The tilting body carries a robot's tool drive and swings about the bend axis. Datum: where the bend axis x meets the tool axis y.

- Bend reducer's output at x = −42: pilot 60, 5 high, twelve M8 bolts on a 96 circle, in three groups of four 19° apart, one group centred on −y.
- Opposite, a 55 x 72 x 9 ball bearing, x 44 to 53, supports the body by its bore.
- Tool reducer at y = 118: spigot 100 x 12, flange 133, twelve M6 on a 117 circle.
- Inside, two mitre gears meet at the datum. One runs in two 30 x 42 x 7 bearings from x = 33 outward, the other in two 30 x 62 x 16 bearings between y = 35 and 103. Each pair has a 0.3 shim, and a 3 thick retainer between the second pair and the tool reducer's spigot holds that pair in.
- The gears must be seen and greased without dismantling.
- The wrist housing begins 62 behind the bend axis, and the body swings ±125° past it. On the bend reducer's side the housing's ring stands round the bend axis, 88 in radius at x = −45 and 103 at x = −67.
- Peak bending moment 1,840 N m; 1,200 a year.

Two crossing tubes with seats on four sides make a casting, parted through both axes on one core.

The material follows from the bend axis. The 42 mm bearing seat reaches inside the 55 mm journal, which leaves a wall of 6.5 between two bearings. Ductile iron is stiff enough for that and expands much like the bearings' steel; aluminium would give way more and loosen when warm.

The hub is 112 across, so it passes the wrist housing with 6 to spare. The neck toward the tool is 82 outside with a bore of 62: 36,400 mm³, or 50 MPa at 1,840 N m. It widens only at the end, to the reducer's 133, on a cone that passes the housing's ring with 3 to spare.

An M20 plug in the hub's back shows the gears and takes grease. It sits in a recess down to 46 from the axis, so its head stays inside the hub's radius as the hand swings.

CAD program (build123d, mm):

```python
"""Tilting body."""

import math
from functools import cache
from typing import NamedTuple
from build123d import *

STOCK = 3  # on the machined faces of castings
PRINT = 30  # length of a core print
TIGHT = 0.01  # k5 journals lie so far over their nominal size, M6 seats so far under it
LEAD = 0.8  # lead-in of seats
REAM_SPARE = 0.5  # a blind hole is drilled so much deeper than it is reamed
PITCH = {3: 0.5, 4: 0.7, 5: 0.8, 6: 1, 8: 1.25, 10: 1.5, 12: 1.75, 16: 2, 20: 2.5}
FINE = {6: 0.75, 10: 1, 16: 1.5, 20: 1.5, 25: 1.5, 50: 1.5}  # of plugs, fittings and glands
SHIM = 0.3  # behind each mitre gear's bearings, picked from a set of 0.1 to 0.5 to give the backlash
ZERO_PIN = 4  # each joint has a hole on either side of it, which a two-pin gauge enters only at the joint's zero
BEARINGS = {  # ISO 15: bore, outside, width, shoulder of the inner ring
    "6001": (12, 28, 8, 17.1), "6906": (30, 47, 9, 35.2), "6002": (15, 32, 9, 20.4), "6801": (12, 21, 5, 14.9), "6804": (20, 32, 7, 23.8),
    "6806": (30, 42, 7, 33.8), "6206": (30, 62, 16, 40), "6811": (55, 72, 9, 60.4), "6814": (70, 90, 10, 76.4), "6816": (80, 100, 10, 86.4)}
WAYS = {"+X": (1, 0, 0), "-X": (-1, 0, 0), "+Y": (0, 1, 0), "-Y": (0, -1, 0), "+Z": (0, 0, 1), "-Z": (0, 0, -1)}


class Bevel(float):
    """Marks a corner of an outline as chamfered by so much; a plain number there is a radius."""


class Cut(NamedTuple):
    """A pattern of machined features. Each place lies on the finished face, with its z out of the metal."""
    kind: str  # drill, tap, ream, slot, sink, bore, face or flat
    places: list
    d: float = 0
    depth: float = 0
    over: float = 0  # how far above the face the tool clears the metal
    through: bool = False
    area: tuple = ()  # the outline of a flat or slot
    pitch: float = 0


def at(axis, x=0, y=0, z=0):
    """A place whose z points along that axis."""
    return Location(Plane((x, y, z), (0, 0, 1) if axis[1] == "Y" else (0, 1, 0), WAYS[axis]))


def evenly(count):
    return [(k + 0.5) * 360 / count for k in range(count)]


def clusters(*offsets):
    """Three groups of holes, one in each post of a reducer's carrier."""
    return [post + offset for post in (60, 180, 300) for offset in offsets]


def ring(place, circle, angles):
    return [place * Rot(0, 0, a) * Pos(circle / 2, 0) for a in angles]


def corner_points(points):
    """For each corner of an outline: where it begins, the middle of its arc (or None), and where it ends."""
    out = []
    for before, point, after in zip(points[-1:] + points[:-1], points, points[1:] + points[:1]):
        p, size = Vector(*point[:2]), point[2] if len(point) > 2 else 0
        u, v = (Vector(*before[:2]) - p).normalized(), (Vector(*after[:2]) - p).normalized()
        if not size or isinstance(size, Bevel):
            out.append((p + u * size, None, p + v * size))
            continue
        half = math.acos(u.dot(v)) / 2
        back = size / math.tan(half)
        out.append((p + u * back, p + (u + v).normalized() * (size / math.sin(half) - size), p + v * back))
    return out


def outline(points, plane=Plane.XY):
    """A sketch from corners (u, v), (u, v, radius) or (u, v, Bevel)."""
    corners, edges = corner_points(list(points)), []
    for (start, middle, end), (following, _, _) in zip(corners, corners[1:] + corners[:1]):
        if middle is not None:
            edges.append(Edge.make_three_point_arc(start, middle, end))
        elif (end - start).length > 1e-6:
            edges.append(Edge.make_line(start, end))
        if (following - end).length > 1e-6:
            edges.append(Edge.make_line(end, following))
    return plane.from_local_coords(Face(Wire(edges)))


def turn(section, place=Location(), mode=Mode.ADD):
    """Revolves a half section (radius, height) about the z of that place."""
    plane = Plane(place)
    revolve(outline(section, Plane(plane.origin, plane.x_dir, -plane.y_dir)), Axis(plane.origin, plane.z_dir), mode=mode)


def tube(outside, inside, z0, z1, edge=0):
    """The half section of a ring, or of a disc."""
    edge = Bevel(edge)
    bore_edge = edge if inside else 0
    return [(inside / 2, z0, bore_edge), (outside / 2, z0, edge), (outside / 2, z1, edge), (inside / 2, z1, bore_edge)]


def tapped(places, size, depth, over=0, through=False):
    return Cut("tap", places, size, depth, over, through, pitch=PITCH[size])


def ported(places, size, wall):
    """Fine threads through a wall, for plugs and fittings."""
    return Cut("tap", places, size, wall, 0, True, pitch=FINE[size])


def reamed(places, d, depth, over=0, through=False):
    return Cut("ream", places, d, depth, over, through)


def zero_holes(*places):
    return reamed(places, ZERO_PIN, 6, STOCK)


def bored(place, d, depth, through=False):
    return Cut("bore", [place], d, depth, 0, through)


def faced(place, d, over=2 * STOCK):
    return Cut("face", [place], d, 0, over)


def relieved(place, d, depth):
    """A recess that only gives room."""
    return faced(place * Pos(0, 0, -depth), d, depth)


def cut_section(cut):
    """The half section of what a round cut takes away. Blind holes end in the drill's point."""
    r, point = cut.d / 2, 0.18 * cut.d
    if cut.kind == "bore":
        return [(0, 0), (r + LEAD, 0), (r, -LEAD), (r, -cut.depth), (0, -cut.depth)]
    if cut.through or cut.kind in ("sink", "face"):
        return tube(cut.d, 0, -cut.depth, cut.over)
    core, spare = (r - cut.pitch / 2, 2 * cut.pitch) if cut.kind == "tap" else (r - 0.1, REAM_SPARE)
    return [(0, cut.over), (r, cut.over), (r, -cut.depth), (core, -cut.depth), (core, -cut.depth - spare), (0, -cut.depth - spare - point)]


def machine(cuts):
    """Takes these faces, seats and holes out of the part that is being built."""
    for cut in cuts:
        if cut.area:
            tool = Solid.extrude(outline(cut.area), (0, 0, cut.over if cut.kind == "flat" else -cut.depth))
        else:
            tool = Solid.revolve(outline(cut_section(cut), Plane.XZ), 360, Axis.Z)
        with Locations(*cut.places):
            add(tool, mode=Mode.SUBTRACT)


def housing(bearing):
    return BEARINGS[bearing][1] - TIGHT


class Reducer(NamedTuple):
    """A cycloidal reducer: z = 0 is the seat of its case, whose spigot points to -z."""
    name: str
    flange: float
    flange_t: float
    body: float
    spigot: float
    top: float  # the carrier's upper face
    circle: float
    screws: int
    screw: int
    carrier: float
    out_circle: float
    out_angles: list
    out_screw: int
    out_pilot: float
    held: str  # the next link is "tapped" into the carrier, or bolted through it from "below" or "above"
    out_depth: float  # of those threads, or of the counterbores
    cranks: int
    input: float
    bore: float
    ratio: int
    rated: float  # N m
    kg: float
    input_kg: float


BEND_GEAR = Reducer("cycloidal reducer 204, 735 N m, 75:1", 204, 14, 160, 38, 26, 182, 12, 8, 136, 96, clusters(-28.5, -9.5, 9.5, 28.5), 8, 60, "above", 11, 0, 40, 20, 75, 735, 10, 0.3)
TWIST_GEAR = Reducer("cycloidal reducer 133, 300 N m, 81:1", 133, 12, 100, 12, 34, 117, 12, 6, 84, 62, evenly(8), 8, 40, "tapped", 14, 0, 32, 12, 81, 300, 3.2, 0.12)
MITRE_BACK = 31
FORK = 44
HUB_R, HUB_W, NECK_R, TRUNNION_X = 56, 42, 42, 53
HUB_PLUG = 20
HUB_PLUG_Y = -46
HUB_RECESS = 34
TWIST_SEAT, RETAINER_T = 118, 3
RETAINER_GAP = 0.3  # under the retainer, so that it bears on the bearing alone and the twist reducer seats on its flange
RETAINER_Y = TWIST_SEAT - TWIST_GEAR.spigot - RETAINER_T
TWIST_FLOOR_Y = RETAINER_Y - RETAINER_GAP
TAIL_BEARING_Y = MITRE_BACK + 4
HOLLOW_BEARING_X = MITRE_BACK + 2
TRUNNION_D = BEARINGS["6811"][0] + TIGHT


@cache
def tilting_body_body():
    with BuildPart() as body:
        turn([(0, -HUB_W - 7), (HUB_R, -HUB_W - 2), (HUB_R, -20, 20), (HUB_R - 6, HUB_W - 3, 8), (TRUNNION_D / 2 + 5, HUB_W - 1, 1), (TRUNNION_D / 2 + 2.5, HUB_W + 3, 1),
              (TRUNNION_D / 2 + 2.5, TRUNNION_X + 2), (0, TRUNNION_X + 4.5)], at("+X"))
        r = TWIST_GEAR.flange / 2
        turn([(0, 20), (NECK_R - 1, 20), (NECK_R - 1, 89, 6), (r, 106, 4), (r, TWIST_SEAT + 2), (0, TWIST_SEAT + 8)], at("+Y"))
    return body.part


@cache
def tilting_body_core():
    with BuildPart() as core:
        turn([(0, -HUB_W - PRINT - 1), (27, -HUB_W - PRINT), (27, HOLLOW_BEARING_X - 4, 3), (16, HOLLOW_BEARING_X - 4), (16, TRUNNION_X + PRINT), (0, TRUNNION_X + PRINT + 1)], at("+X"))
        turn([(0, 0), (26.5, 0), (26.5, RETAINER_Y + 3), (47, RETAINER_Y + 3), (47, TWIST_SEAT + PRINT), (0, TWIST_SEAT + PRINT + 2)], at("+Y"))
    return core.part


HUB_FACE, TWIST_FACE, HUB_PLUG_SEAT = at("-X", -HUB_W), at("+Y", y=TWIST_SEAT), at("-Y", y=HUB_PLUG_Y)
TRUNNION_TURNING = [(0, TRUNNION_X), (TRUNNION_D / 2, TRUNNION_X, Bevel(0.5)), (TRUNNION_D / 2, FORK), (40, FORK), (40, TRUNNION_X + 6), (0, TRUNNION_X + 6)]
TILT_CUTS = [
    faced(HUB_FACE, 2 * HUB_R + 4),
    bored(HUB_FACE, BEND_GEAR.out_pilot, HUB_W + HOLLOW_BEARING_X),
    bored(at("-X", HOLLOW_BEARING_X), housing("6806"), 2 * BEARINGS["6806"][2] + SHIM),
    relieved(at("-X", HOLLOW_BEARING_X + 2 * BEARINGS["6806"][2] + SHIM), 38, 12),
    tapped(ring(HUB_FACE, BEND_GEAR.out_circle, BEND_GEAR.out_angles), BEND_GEAR.out_screw, 14),
    faced(TWIST_FACE, TWIST_GEAR.flange + 4),
    bored(TWIST_FACE, TWIST_GEAR.body, TWIST_SEAT - TWIST_FLOOR_Y),
    bored(at("+Y", y=TWIST_FLOOR_Y), housing("6206"), TWIST_FLOOR_Y - TAIL_BEARING_Y + SHIM),
    relieved(at("+Y", y=TAIL_BEARING_Y - SHIM), 59, TAIL_BEARING_Y - SHIM - 6),
    tapped(ring(TWIST_FACE, TWIST_GEAR.circle, evenly(TWIST_GEAR.screws)), TWIST_GEAR.screw, 10),
    Cut("sink", [HUB_PLUG_SEAT], HUB_RECESS, 0, HUB_R + HUB_PLUG_Y + 1),
    ported([HUB_PLUG_SEAT], HUB_PLUG, 18)]
TILT_JIG = [zero_holes(at("-Z", -22, 0, -HUB_R), at("-Z", 0, TWIST_SEAT - 5, -TWIST_GEAR.flange / 2))]  # one for the bend joint, one for the tool's joint

with BuildPart() as body:
    add(tilting_body_body())
    add(tilting_body_core(), mode=Mode.SUBTRACT)
    turn(TRUNNION_TURNING, at("+X"), Mode.SUBTRACT)
    machine(TILT_CUTS + TILT_JIG)

result = body.part
```
